Flat cables run up the back of a moving column, in plain view between a machine's base and its head. They need a cover that rides with the column.

Datum: the column's back face, on its centre line, level with the lower of two cable clamps; z is up. The clamps are blocks 130 mm wide, 20 mm high and 30 mm deep, at z = 0 and +270. Each has 4.5 mm holes at x = ±58, over M4 threads in the column. The cables lie within x = ±42.

The cover passes through an opening in the base's deck that reaches x = ±76 and 37 mm back from the column. Keep at least 4 mm clear of its edge. With the column fully up, the deck lies at z = −53 to −47, and the opening must still be filled. With the column fully down, the deck lies at +247 to +253. The head's shell begins at z = +319 and a plate lies across it at +338, with a window for the cables that starts 16 mm back from the column.

Hands and cleaning cloths touch it. 40 a year.

A channel with two folds covers the cables on three sides, and the column is the fourth. I take 2 mm 5052: it bends well, adds only about 0.4 kg to the moving mass, and is powder coated because it is seen.

Inside it is 138 mm wide and 30 mm deep, so its back rests on both clamps. The sides stop 0.5 mm short of the column. That way the back always seats first and the screws pull it tight. Outside it measures 142 × 32 mm, which leaves 5 mm to the deck's opening all round. The lower two screws run through that opening, where a button head, 2.2 mm proud, would leave only 2.8 mm of the 4 mm asked. So their holes are countersunk at 90° to 9 mm, for countersunk M4 × 40 screws (ISO 10642) that lie flush. Such a head is up to 2.48 mm high and the sheet only 2 mm thick, so its tip reaches 0.5 mm into the clamp. I ask the clamp's designer for a 0.5 mm chamfer on the lower clamp's two holes, on the side that meets the duct; without it the heads would bear on the clamp and not on the duct. The upper two screws stay above the deck even with the column fully down, and keep their button heads.

It runs from z = −55 to +332. The lower end is then still just through the deck with the column fully up. The upper end is hidden 13 mm inside the head and leaves 6 mm under the plate.

Four holes line up with the clamps' own, so one long M4 screw holds duct, clamp and cables together. Taking out four screws opens the whole run.

CAD program (CadQuery, mm):

```python
"""Cable duct. The origin lies on the column's back face at the duct's mid-length, 138.5 mm above the lower clamp; y points down, and z back from the column."""

import cadquery as cq

BRACKET_T, BRACKET_R = 2, 2
CLAMP, CLAMP_BOLT_X, CLAMP_ZS = (130, 20, 30), 58, (500, 770)  # width, height and depth; heights here and in DUCT_Z put the lower clamp at 500
DUCT_HALF, DUCT_Z = 69, (445, 832)
DUCT_BOTTOM = 0.5
CLEAR = {3: 3.4, 4: 4.5, 5: 5.5, 6: 6.6, 8: 9, 10: 11}
SINK_D = 9  # 90 degree countersink for an M4 screw; it goes through the whole sheet, and the head's tip into a chamfer in the clamp
SIDES = (1, -1)


def channel(half, top, r):
    """A block as long as the duct, with its two long top edges rounded."""
    return (
        cq.Workplane("XY", origin=(0, 0, DUCT_BOTTOM))
        .box(2 * half, DUCT_Z[1] - DUCT_Z[0], top - DUCT_BOTTOM, centered=(True, True, False))
        .edges("|Y and >Z")
        .fillet(r)
    )


lower, upper = [[(side * CLAMP_BOLT_X, sum(DUCT_Z) / 2 - z) for side in SIDES] for z in CLAMP_ZS]

duct = channel(DUCT_HALF + BRACKET_T, CLAMP[2] + BRACKET_T, BRACKET_R + BRACKET_T).cut(
    channel(DUCT_HALF, CLAMP[2], BRACKET_R)
)
duct = duct.faces(">Z").workplane(origin=(0, 0, 0)).pushPoints(upper).hole(CLEAR[4])
# the lower screws pass through the deck, so they lie flush
duct = duct.faces(">Z").workplane(origin=(0, 0, 0)).pushPoints(lower).cskHole(CLEAR[4], SINK_D, 90)

result = duct
```
